This is the front half of the cover over a pedal exerciser's steel arch; it meets the rear half at the middle plane and is tied to it 41 mm below the crank's axis. Two box-tube arms, 38.1 mm wide, slope down from the crank at 40.5 degrees, their centre lines 3.5 mm above that axis, square to the slope, with 2.7 mm holes in their sides 105 mm along; plates on the arms reach 21.3 mm from the middle plane and the hinge brackets, which begin 126 mm along, 21.8 mm, a nut reaches 25.8 mm towards the roof and an 8 mm stud leaves it 60.5 degrees left of vertical, collars turning on the 12.7 mm crank reach 30.2 mm out and 18.8 mm round it, and the crank's arms pass at 46.6 mm. The half must be threaded over the bent crank, hold its side of a counter box 48 mm long, 45 mm down the right slope, leave the arms' ends and undersides open for folding legs, and survive knocks indoors; 100,000 are made a year.

Only the collars need depth, so the body stays shallow and a dome covers them. The body is 24.5 mm deep with 2.2 mm walls, which clears the plates by 1 mm and the hinge brackets by 0.5 mm. The dome, 49 mm across, stands 9 mm further out and clears the collars by 1.1 mm. Its 23 mm hole lets the bends of the crank pass.

The roof lies 30 mm from the axis, which leaves 2 mm over the nut. ABS takes knocks and moulds cleanly. With 2 degrees of draft the half comes straight out of the mould, and pins form the screw holes.

Two bosses rest on the arms' sides, so their screws clamp plastic against steel. A post below the hub takes the screw that joins the halves. A step along the edge, 1.8 mm deep, receives the rear half's lip and keeps the seam in line. The roof is cut open for the counter, with a groove inside for its catch.

CAD program (FreeCAD, mm):

```python
"""Front housing."""

import FreeCAD as App
import Part
from FreeCAD import Vector
from math import cos, radians, sin, tan

SLOPE = 40.5
RISE = 3.5
TUBE_W = 38.1
STUD_ANGLE = 60.5
ROOF, APEX_R, DEPTH, END_U, ARCH_R, HALF, WALL, DRAFT = 44, 30, 33, 153, 116, 24.5, 2.2, 2
DOME_R, DOME_H, DOME_HOLE = 24.5, 9, 23
ARM_SCREW_AT, MID_SCREW_Z, SCREW_SEAT = 105, -41, TUBE_W / 2 + WALL
COUNTER_U = 45
COUNTER_V = 33
CASE_RIM = 3.8
BOX_L, BOX_W, CATCH_X, CATCH_W, BARB_Z, BARB, BARB_PLAY = 48, 44.4, 1, 7, -15, 0.9, 0.2
ARM_SCREW_X = ARM_SCREW_AT * cos(radians(SLOPE)) + RISE * sin(radians(SLOPE))
ARM_SCREW_Z = RISE * cos(radians(SLOPE)) - ARM_SCREW_AT * sin(radians(SLOPE))
HOUSING_SCREWS = [(ARM_SCREW_X, ARM_SCREW_Z), (-ARM_SCREW_X, ARM_SCREW_Z), (0, MID_SCREW_Z)]


def outline(corners, depth):
    """A closed wire through corners (x, y, radius)."""
    points = [Vector(x, -depth, y) for x, y, _ in corners]
    arcs = []
    for i, (_, _, radius) in enumerate(corners):
        corner = points[i]
        before = (points[i - 1] - corner).normalize()
        after = (points[(i + 1) % len(points)] - corner).normalize()
        half_angle = before.getAngle(after) / 2
        start = corner + before * (radius / tan(half_angle))
        middle = corner + (before + after).normalize() * (radius / sin(half_angle) - radius)
        end = corner + after * (radius / tan(half_angle))
        arcs.append((start, middle, end))
    edges = []
    for i, (start, middle, end) in enumerate(arcs):
        edges.append(Part.Arc(start, middle, end).toShape())
        edges.append(Part.LineSegment(end, arcs[(i + 1) % len(arcs)][0]).toShape())
    return Part.Wire(edges)


def both_sides(corners):
    return corners + [(-x, y, r) for x, y, r in reversed(corners) if x]


def roof_point(u, v):
    a = radians(ROOF)
    return u * cos(a) + v * sin(a), v * cos(a) - u * sin(a)


def housing_outline(inset, depth=0):
    top, bottom, end = APEX_R - inset, APEX_R - DEPTH + inset, END_U - inset
    return outline(
        both_sides([
            (0, top / cos(radians(ROOF)), top),
            (*roof_point(end, top), 4 - inset),
            (*roof_point(end, bottom), 13 - inset),
            (0, bottom / cos(radians(ROOF)), ARCH_R + inset),
        ]),
        depth,
    )


def fillet_front(shape, radius):
    """Round the edges of the foremost face."""
    front = min(shape.Faces, key=lambda face: face.CenterOfMass.y)
    return shape.makeFillet(radius, front.Edges)


def housing_body(inset=0):
    """The front half as a solid, or the room inside it."""
    depth = HALF - inset
    lean = depth * tan(radians(DRAFT))
    sections = [housing_outline(inset), housing_outline(inset + lean, depth)]
    body = fillet_front(Part.makeLoft(sections, True, True), 2.8 - inset)
    radius = DOME_R - inset
    dome = Part.makeCone(
        radius, radius - DOME_H * tan(radians(5)), DOME_H, Vector(0, -depth, 0), Vector(0, -1, 0)
    )
    return body.fuse(fillet_front(dome, 6 - inset))


def level_opening(u1, v1, u2, v2, depth, taper):
    """A cutter for a level roof, from 2 behind the joint and narrowing to the front."""
    lean = depth * tan(radians(taper))
    return Part.makeWedge(
        u1 + lean, 2 - depth, v1 + lean, v1, u1,
        u2 - lean, 2, v2 - lean, v2, u2,
    )


def housing_half():
    """The front half."""
    inner, seats = HALF - WALL, HOUSING_SCREWS
    origin, inward = Vector(0, 0, 0), Vector(0, 1, 0)
    half = housing_body().cut(housing_body(WALL))
    half = half.cut(Part.Face(housing_outline(1.05)).extrude(Vector(0, -1.8, 0)))  # lap joint
    height = inner - TUBE_W / 2
    for x, z in seats:
        boss = Part.makeCone(6.4, 6.4 - height * tan(radians(3)), height, Vector(x, -inner, z), inward)
        half = half.fuse(boss)

    # the middle screw's post and its tie
    x, z = seats[-1]
    height = inner - 2
    lean = height * tan(radians(0.6))
    post = Part.makeCone(4, 4 - lean, height, Vector(x, -inner, z), inward)
    tie = Part.makeWedge(
        -0.8, -inner, z - 7, z - 7 + lean, -0.8 + lean,
        0.8, -2, z, z - lean, 0.8 - lean,
    )
    tip = Part.makeCylinder(3.6, 2, Vector(x, -2, z), inward)
    half = half.fuse(post.fuse(tie).removeSplitter()).fuse(tip)

    for x, z in seats:
        start = Vector(x, -HALF, z)
        half = half.cut(Part.makeCone(4.1, 3.9, HALF - SCREW_SEAT, start, inward))
        half = half.cut(Part.makeCone(2.25, 2, HALF, start, inward))

    half = half.cut(
        Part.makeCylinder(DOME_HOLE / 2, HALF + DOME_H, Vector(0, -HALF - DOME_H, 0), inward)
    )
    half = half.cut(Part.makeCylinder(5, 2 * APEX_R).rotated(origin, inward, -STUD_ANGLE))

    # open for the arm, and below for the folded leg's ring
    for opening in (
        level_opening(139, -6, 160, 25.5, inner + 2, 1),
        level_opening(112, -6, 145, 4, 21, 1),
    ):
        mirrored = opening.mirror(origin, Vector(1, 0, 0))
        half = half.cut(opening.rotated(origin, inward, ROOF))
        half = half.cut(mirrored.rotated(origin, inward, -ROOF))

    # opening for the counter, whose rim lies on the roof
    length, width = BOX_L + 0.9, 2 * CASE_RIM + 6
    opening = level_opening(
        COUNTER_U - length / 2,
        COUNTER_V - width / 2,
        COUNTER_U + length / 2,
        COUNTER_V + width / 2,
        inner + 2,
        0.7,
    )
    half = half.cut(opening.rotated(origin, inward, ROOF))

    # its catch hooks under this groove's edge
    length, width = CATCH_W + 1, BOX_W + 2 * BARB + 0.4
    corner = Vector(
        COUNTER_U + CATCH_X - length / 2, -width / 2, COUNTER_V + BARB_Z + BARB_PLAY - 3.5
    )
    groove = Part.makeBox(length, width, 3.5, corner).rotated(origin, inward, ROOF)
    return half.cut(groove).removeSplitter()


result = housing_half()
Part.show(result)
```
